- It holds a compact air cylinder upright over a sliding block, and carries the screw that stops the block at the top.
- Datum: back edge of the upright below, mid-width, on its top end; x runs to the right as seen from the front, y runs forward.
- Upright: 54 wide and 11 deep, with two tapped M5 holes at x ±20, y 5.5. Its front face is true and may locate the bracket.
- Cylinder: 34 mm square body, axis at y 30, four M4 screws from above on a 24 mm square. Its 8 mm rod points down.
- Stop screw: M5, at x 22, y 30, adjustable and locked by a nut from below.
- The raised block comes to 16 mm below the datum.
- Behind: a flat plate is bolted to the upright's back and rises past the bracket.
- In front: two 23 mm caps, upright at x ±15, y 60, ride on the block and pass the bracket's front edge on each stroke.
- Load: 188 N upward on the cylinder's axis.
- 200 a year.

The bracket is a milled 6061 plate, 54 × 47.7 × 8 mm. A step 1 mm deep under its rear edge fits over the upright's end. The step's face bears on the upright's front, which sets the cylinder square before the two M5 screws are tightened.

The rear edge stops 0.3 mm short of the upright's back. If it were flush, a step cut slightly long would hold the plate behind off the upright.

The threads set the thickness. The cylinder's M4 screws and the M5 stop screw are all tapped through the 8 mm, so no nuts are needed for the cylinder. Bending is small: 188 N × 24.5 mm from the fixing screws, over the 351 mm³ left beside their holes, is 13 MPa. The two fixing screws share 188 × 29.7 / 5.2 = 1,074 N, as the bracket pries about its back edge.

A 12 mm hole clears the 8 mm rod by 2 mm all round. The stop screw stands beside the cylinder, and its 8.5 mm head passes the body by 0.75 mm. The front edge, at y 48, clears the moving caps by 60 − 11.5 − 48 = 0.5 mm, so the plate can't be made deeper.

CAD program (CadQuery, mm):

```python
"""Cylinder bracket.

x runs as in the brief, but y runs backward: the brief's y 30 is -30 here.
z = 0 is the plate's underside, 1 mm below the brief's datum.
"""

import cadquery as cq

SIDES = (-1, 1)
CLEAR = {2.5: 2.9, 3: 3.4, 4: 4.5, 5: 5.5, 6: 6.6, 8: 9, 12: 13}
BASE_W = 54
BASE_T = 11
REGISTER = 1
CYLINDER_Y = -30
CYLINDER_HOLES = 24
BRACKET_D, BRACKET_T, BRACKET_SCREW_X, ROD_HOLE = 48, 8, 20, 12
REAR_GAP = 0.3  # from the upright's back to the rear edge; BRACKET_D includes it
UPPER_STOP_X = 22

CYLINDER_SCREWS = [(i * CYLINDER_HOLES / 2, CYLINDER_Y + j * CYLINDER_HOLES / 2) for i in SIDES for j in SIDES]

bracket = (
    cq.Workplane("YZ")
    .polyline([
        (-BRACKET_D, 0),
        (-BASE_T, 0),
        (-BASE_T, REGISTER),
        (-REAR_GAP, REGISTER),  # keeps clear of the plate behind
        (-REAR_GAP, BRACKET_T),
        (-BRACKET_D, BRACKET_T),
    ])
    .close()
    .extrude(BASE_W / 2, both=True)
)

# Tapped holes are cut at the thread's outer diameter
bracket = (
    bracket.copyWorkplane(cq.Workplane("XY", origin=(0, 0, BRACKET_T)))
    .pushPoints([(0, CYLINDER_Y)])
    .hole(ROD_HOLE)
    .copyWorkplane(cq.Workplane("XY", origin=(0, 0, BRACKET_T)))
    .pushPoints([(UPPER_STOP_X, CYLINDER_Y)])
    .hole(5)
    .copyWorkplane(cq.Workplane("XY", origin=(0, 0, BRACKET_T)))
    .pushPoints(CYLINDER_SCREWS)
    .hole(4)
    .copyWorkplane(cq.Workplane("XY", origin=(0, 0, BRACKET_T)))
    .pushPoints([(i * BRACKET_SCREW_X, -BASE_T / 2) for i in SIDES])
    .hole(CLEAR[5])
)

result = bracket
```
